Each end of a cart's box girder needs its underside closed, from the wheel opening out to the end plate. Two upright webs of S355, 200 mm apart inside, are already there.

Put the datum at the wheel opening, on the webs' lower edge. That edge runs level for 288 mm, turns up through 42° on a 100 mm radius, and ends at the end plate's inner face, 554 mm out and 205 mm up. Nothing that joins the part to the webs may stand below the webs' edges, where it would be knocked.

With the deck fully loaded the overhang bends each girder by 3.8 kN m at the opening, where the webs are 513 mm deep. Expect scale and dropped scrap on the track. Quantity: 160 a year.

One pressed plate follows the webs' edge, which saves a welded corner in the flange. It is 200 mm wide to fill the gap, 15 mm thick, and S355 like the webs.

I set it 12 mm inside the webs' edge all the way along. The fillet welds then lie in that step, behind the edges that take the knocks. The offset fixes the bend: 100 - 12 = 88 mm outside radius and 73 mm inside. That is nearly five times the thickness, an easy bend for this steel.

The overhang asks little. 3.8 kN m over a depth of about 0.5 m is some 7.6 kN, or 2.5 MPa in 200 x 15.

The blank is a plain rectangle about 626 mm long, laser-cut and pressed once to 42°. The sloping leg ends with its lower corner against the end plate.

CAD program (FreeCAD, mm):

```python
"""Girder nose. The bottom flange beyond the wheel pocket, pressed to follow the web's slope.

x runs outward from the wheel opening; z = 0 is the level leg's underside, 12 mm above the webs' lower edge.
"""

import FreeCAD as App
import Part
from FreeCAD import Vector
from math import cos, radians, sin, tan

deck_length = 5200
deck_lip = 4
end_face = deck_length / 2 - deck_lip
end_t = 12
end_bottom = 280
frame_end = end_face - end_t
girder_inside = 200
girder_bottom = 75
nose_t = 15
web_proud = 12  # the webs stand below bottom flange and noses, and the fillet welds lie in the step
nose_angle, nose_r = 42, 100
nose_foot = frame_end - (end_bottom - girder_bottom) / tan(radians(nose_angle))
nose_tangent = nose_r * tan(radians(nose_angle / 2))
nose_slope = (end_bottom - girder_bottom) / sin(radians(nose_angle)) - nose_tangent
axle_y = 1770
pocket_half = 260  # the girder is open under each wheel
nose_flat = nose_foot - nose_tangent - axle_y - pocket_half

a = radians(nose_angle)
outer_r = nose_r - web_proud
inner_r = outer_r - nose_t
side = -girder_inside / 2


def on_bend(r, angle):
    """The point at radius r of the bend, angle on from the level leg."""
    return Vector(nose_flat + r * sin(angle), side, outer_r - r * cos(angle))


slope = Vector(cos(a), 0, sin(a)) * (nose_slope + web_proud * tan(a))
bottom_start = Vector(0, side, 0)
top_start = Vector(0, side, nose_t)
bottom_end = on_bend(outer_r, a) + slope
top_end = on_bend(inner_r, a) + slope

outline = Part.Wire([
    Part.LineSegment(bottom_start, on_bend(outer_r, 0)).toShape(),
    Part.Arc(on_bend(outer_r, 0), on_bend(outer_r, a / 2), on_bend(outer_r, a)).toShape(),
    Part.LineSegment(on_bend(outer_r, a), bottom_end).toShape(),
    Part.LineSegment(bottom_end, top_end).toShape(),
    Part.LineSegment(top_end, on_bend(inner_r, a)).toShape(),
    Part.Arc(on_bend(inner_r, a), on_bend(inner_r, a / 2), on_bend(inner_r, 0)).toShape(),
    Part.LineSegment(on_bend(inner_r, 0), top_start).toShape(),
    Part.LineSegment(top_start, bottom_start).toShape(),
])
nose = Part.Face(outline).extrude(Vector(0, girder_inside, 0))

result = nose
Part.show(result)
```
